Sixteen soft tyres run on the inside of a toy vehicle's tracks, 320,000 a year. Each goes by hand onto a rigid hub with a 17 mm rim, 7.8 mm wide, that has a groove 3 mm wide and 15.4 mm across at its middle. The track's running face lies 11.6 mm from the wheel axis. The chain body of the track passes on one side, 4.05 mm from the tyre's middle plane, and must not be rubbed. With a hand pressing on the roof, one tyre carries about 10 N. It must not creep off the rim when the vehicle skids round, and it should look like an off-road tyre.

The running face fixes the outside at 23.2 mm. A width of 7.4 mm leaves 0.35 mm to the chain body.

TPE stretches over the rim and can be injection moulded like the harder plastics. The seat is moulded at 16.92 mm, slightly under the 17 mm rim. A bead 2.9 mm wide drops into the hub's groove and is 0.4 mm smaller than its floor, so it stays stretched. It is 0.96 mm high and the groove only 0.8 mm deep, so the fitted tyre stands on its bead: without load the seat clears the rim by just over 0.1 mm, and the outside grows to about 23.5 mm. The vehicle then stands about 0.15 mm higher on its tracks, which does no harm. That bead keeps the tyre from walking sideways in a skid turn.

Two rows of 22 blocks give the off-road look. The notches narrow from 1.4 mm at the tread to 1 mm at their floor and are 1.7 mm deep, which leaves 1.4 mm of rubber under them to carry the load. The rows are staggered by half a block, so a notch in one row meets a block in the other. The mould parts between the rows: each half draws its own notches, and the soft bead is stripped off the core.

The part in CadQuery (millimetres):

```python
"""Tyre."""

import cadquery as cq

TYRE_D, TYRE_W = 23.2, 7.4
TYRE_GRIP, TYRE_STRETCH = 0.08, 0.4  # on the rim, and of the bead in its groove
TYRE_BLOCKS, TYRE_NOTCH_W, TYRE_NOTCH_H = 22, 1.2, 1.7
RIM_D = 17
RIM_GROOVE_D = 15.4
RIM_GROOVE_W = 3


def both_sides(upper):
    """Section of a round piece that is alike on both sides, from the (radius, z) of its upper half."""
    return cq.Workplane("XZ").polyline([(r, -z) for r, z in upper[::-1]] + upper).close()


seat, bead, half = (RIM_D - TYRE_GRIP) / 2, RIM_GROOVE_W / 2 - 0.05, TYRE_W / 2
upper = [(TYRE_D / 2, half - 0.3), (TYRE_D / 2 - 0.3, half), (seat, half), (seat, bead), ((RIM_GROOVE_D - TYRE_STRETCH) / 2, bead - 0.2)]
tyre = both_sides(upper).revolve(360, (0, 0, 0), (0, 1, 0))
for way, start in ((1, 0), (-1, 180 / TYRE_BLOCKS)):  # two staggered rows of tread blocks
    notch = (
        cq.Workplane("XY", origin=(0, 0, way * 0.2))
        .polyline([
            (-TYRE_NOTCH_H, -TYRE_NOTCH_W / 2 + 0.1),
            (0.2, -TYRE_NOTCH_W / 2 - 0.1),
            (0.2, TYRE_NOTCH_W / 2 + 0.1),
            (-TYRE_NOTCH_H, TYRE_NOTCH_W / 2 - 0.1),
        ])
        .close()
        .extrude(way * TYRE_W)
        .val()
    )
    notches = (
        cq.Workplane("XY")
        .polarArray(TYRE_D / 2, start, 360, TYRE_BLOCKS)
        .eachpoint(lambda loc: notch.moved(loc))
    )
    tyre = tyre.cut(notches)

result = tyre
```
